Each track unit of a survey robot is built on one part, which bolts flat against the robot's frame. Two are needed a year, one for each side. Datum: midway between the wheel axes, x forward, y up.

- Drive hub on the frame side, axis at x -455.4: spigot 100 mm, six M8 threads on a 130 circle, one of them at 0°. It passes on 600 N m and a chain pull of 5.7 kN.
- Seven roller axles at y -72.8 and seven spacers at y +72.8, x from -312 to 312 every 104; ends tapped M8.
- Idler guide: M8 threads at x 455.4, y ±22.
- Frame: four M10 screws at x -182 and 320, y ±52, standing 10 mm out of it.
- Nothing but the hub may stand proud on the frame side.
- The track shoes pass 117.8 mm from the line between the wheel axes.
- Wet, abrasive rubble; hosed down.

The plate ties hub, rollers and idler to the frame, so it is one flat piece of 304, laser-cut and then drilled. It resists the hose without paint.

It is 10 mm thick. That gives the M10 frame screws a full diameter of thread, and leaves 5.5 mm of straight hole under the M8 countersinks. These are on the frame side, where the heads must lie flush.

The outline is a slot shape with ends of radius 110, which leaves 7.8 mm to the shoes. A bore of 100.3 clears the hub's spigot. The hub's six screws pass through plain 9 mm holes, and with peak torque and chain pull together the worst placed one must hold about 2.5 kN by friction. That is about all that a stainless M8 can give, so it is to be tested.

All holes are symmetrical about the long axis, so the same plate turns over for the other side. The cut edges get a 0.3 chamfer, because hands reach round them.

CAD program (OpenSCAD, mm):

```openscad
// Inner plate.

$fn = 96;
eps = 0.01;

SCREW = 8;
CLEARANCE = 9;
THREAD = 10;
SUNK_HEAD = 2.24;  // ISO 10642, times the thread
EDGE_BREAK = 0.3;  // on the cut edges that a hand meets
CHAIN_PITCH = 41.4;  // ISO 487 S55 with K1 attachments
TEETH = 16;
STRAIGHT_SHOES = 11;
TAB_RISE = 11.7;
PITCH_R = round(10 * CHAIN_PITCH / 2 / sin(180 / TEETH)) / 10;
SHOE_R = PITCH_R + TAB_RISE;
HALF_BASE = STRAIGHT_SHOES * CHAIN_PITCH;
PLATE_R = 110;
PLATE_T = 10;
ROLLER_D = 90;
ROLLER_XS = [-312:104:312];
ROLLER_DROP = SHOE_R - ROLLER_D / 2;
AXLE_SEATS = grid(ROLLER_XS, [-ROLLER_DROP, ROLLER_DROP]);
TAKE_UP_BOLTS = grid([0], [-22, 22]);
FRAME_BOLTS = grid([-182, 320], [-52, 52]);
HUB_SPIGOT = 100;
HUB_BOLTS = bolt_circle(6, 130);

SPROCKET_AT = [-HALF_BASE, 0];
IDLER_AT = [HALF_BASE, 0];
GUIDE_SEATS = moved(TAKE_UP_BOLTS, IDLER_AT);

// Points on a bolt circle.
function bolt_circle(count, pitch_d) =
    [for (k = [0:count - 1]) pitch_d / 2 * [cos(360 * k / count), sin(360 * k / count)]];

function grid(xs, ys) = [for (x = xs, y = ys) [x, y]];

function moved(points, by) = [for (p = points) p + by];

// A round-ended plate with its edges broken.
module blank() {
    hull()
        for (at = [SPROCKET_AT, IDLER_AT])
            translate(at) {
                cylinder(r = PLATE_R - EDGE_BREAK, h = PLATE_T, $fn = 360);
                translate([0, 0, EDGE_BREAK])
                    cylinder(r = PLATE_R, h = PLATE_T - 2 * EDGE_BREAK, $fn = 360);
            }
}

// The hub's bore, with both edges broken.
module bore(d) {
    r = d / 2;
    wide = r + EDGE_BREAK + eps;
    rotate_extrude($fn = 360)
        polygon([
            [0, -eps], [wide, -eps], [r, EDGE_BREAK],
            [r, PLATE_T - EDGE_BREAK], [wide, PLATE_T + eps], [0, PLATE_T + eps]
        ]);
}

module drill(seats, d) {
    for (at = seats)
        translate([at.x, at.y, -eps])
            cylinder(d = d, h = PLATE_T + 2 * eps);
}

// Clearance holes, countersunk from below.
module sunk(seats, d, head) {
    for (at = seats)
        translate(at)
            rotate_extrude()
                polygon([
                    [0, -eps], [head / 2 + eps, -eps], [d / 2, (head - d) / 2],
                    [d / 2, PLATE_T + eps], [0, PLATE_T + eps]
                ]);
}

difference() {
    blank();
    translate(SPROCKET_AT) bore(HUB_SPIGOT + 0.3);
    sunk(concat(AXLE_SEATS, GUIDE_SEATS), CLEARANCE, SUNK_HEAD * SCREW);
    drill(moved(HUB_BOLTS, SPROCKET_AT), CLEARANCE);
    drill(FRAME_BOLTS, THREAD);
}
```
